Each limb of a two-finger gripper has a lift servo and, ahead of it, a grasp servo that swings with the finger. This part links the two.
- Datum: the face of the lift horn. The horn is 22 mm across, with an 8 mm boss standing 4 mm out and eight M2 threads on a 16 mm circle. Its centre screw stands 5.5 mm out.
- The grasp axis crosses the lift axis at a right angle, no more than 30 mm ahead.
- The grasp servo offers two faces, 41.6 mm apart, with the same threads. One has the same boss and alone locates the finger along the axis; the other floats 0.5 mm each way to suit the width between its mates, and on it a 7.4 mm cap stands out.
- Its head swings within 19 mm of the grasp axis.
- The finished finger slides in from the front.
- A stall puts 53 N along the grasp axis, 75 mm ahead of it, and 2.5 N m on the lift horn.
- Ten a year.

Two parallel faces and a base square to them make a U, 41.6 mm wide inside, laser-cut and bent from 2 mm sheet. The grasp axis lies 27 mm from the horn face: the 5.5 mm screw head and the 19 mm swing need 24.5 mm, and 2.5 mm remains.

The stall tilts the base with 53 × (27 + 75) = 5.4 N m on top of the 2.5 N m twist. I estimate 140 to 190 MPa in the web, too near the yield of aluminium that bends well. S355 has ample margin; it is zinc plated and passivated black.

The base has an 8.2 mm pilot and all eight screw holes. Each leg has an 8.2 mm notch, open to the front with a flared mouth, so boss and cap slide straight in. That leaves five screws a leg, in a half circle towards the base. The legs taper from 24 to 21.6 mm and end 3 mm past the axis. Two slots and two spare holes lie clear of each bend.

CAD program (CadQuery, mm):

```python
"""Yoke."""

import math
import cadquery as cq

SIDES = (-1, 1)  # left, right
HORN_Z = 20.8
HORN_PCD = 16
HORN_BOSS_D = 8
SHEET, BEND_R = 2, 2
M2_CLEAR = 2.2
YOKE_W, YOKE_REACH, YOKE_NOSE, YOKE_TIP_R, YOKE_PILOT, YOKE_LEAD_IN = 24, 27, 3, 2.5, HORN_BOSS_D + 0.2, 1
YOKE_TIP_W, YOKE_TAPER_AT = 21.6, 12
YOKE_SLOT, YOKE_SLOTS_AT = (11, 3), (9.5, 14.5)  # two thicknesses clear of the bend
YOKE_SPARE_X, YOKE_SPARE_AT = 8.5, 11
LEG_SCREWS = (90, 135, 180, 225, 270)


def channel(inside, height, width):
    """A U of bent sheet along x, its web on z = 0."""
    outer = (
        cq.Workplane("XY")
        .box(width, inside + 2 * SHEET, height, centered=(True, True, False))
        .edges("|X and <Z")
        .fillet(BEND_R + SHEET)
    )
    inner = (
        cq.Workplane("XY")
        .box(2 * width, inside, height, centered=(True, True, False))
        .edges("|X and <Z")
        .fillet(BEND_R)
        .translate((0, 0, SHEET))
    )
    return outer.cut(inner)


def leg_holes():
    """Screw holes of a yoke's leg: (across, from the base)."""
    return [(HORN_PCD / 2 * math.sin(math.radians(a)), YOKE_REACH + HORN_PCD / 2 * math.cos(math.radians(a))) for a in LEG_SCREWS]


def leg_outline():
    """One edge of a yoke's leg: (across, from the base)."""
    return [(YOKE_W / 2, YOKE_TAPER_AT), (YOKE_TIP_W / 2, YOKE_REACH + YOKE_NOSE)]


def leg_notch():
    """The pilot for the horn's boss, about the grasp axis; its flared mouth opens toward +z."""
    r = YOKE_PILOT / 2
    return (
        cq.Workplane("XZ", origin=(0, 0, YOKE_REACH))
        .moveTo(-r - YOKE_LEAD_IN, YOKE_NOSE)
        .lineTo(-r, YOKE_NOSE - YOKE_LEAD_IN)
        .lineTo(-r, 0)
        .threePointArc((0, -r), (r, 0))
        .lineTo(r, YOKE_NOSE - YOKE_LEAD_IN)
        .lineTo(r + YOKE_LEAD_IN, YOKE_NOSE)
        .close()
        .extrude(2 * HORN_Z, both=True)
    )


half = [(YOKE_W / 2, 0), *leg_outline()]
side = (
    cq.Workplane("XZ")
    .polyline([*half, *[(-x, z) for x, z in reversed(half)]])
    .close()
    .extrude(2 * HORN_Z, both=True)
    .edges("|Y and >Z")
    .fillet(YOKE_TIP_R)
)
web_holes = (
    cq.Workplane("XY")
    .circle(YOKE_PILOT / 2)
    .polarArray(HORN_PCD / 2, 0, 360, 8)
    .circle(M2_CLEAR / 2)
    .extrude(2 * SHEET, both=True)
)
leg_cuts = (
    cq.Workplane("XZ")
    .pushPoints([*leg_holes(), *[(way * YOKE_SPARE_X, YOKE_SPARE_AT) for way in SIDES]])
    .circle(M2_CLEAR / 2)
    .pushPoints([(0, at) for at in YOKE_SLOTS_AT])
    .slot2D(*YOKE_SLOT)
    .extrude(2 * HORN_Z, both=True)
)

result = (
    channel(2 * HORN_Z, YOKE_REACH + YOKE_NOSE, YOKE_W)
    .intersect(side)
    .cut(web_holes)
    .cut(leg_notch())
    .cut(leg_cuts)
)
```
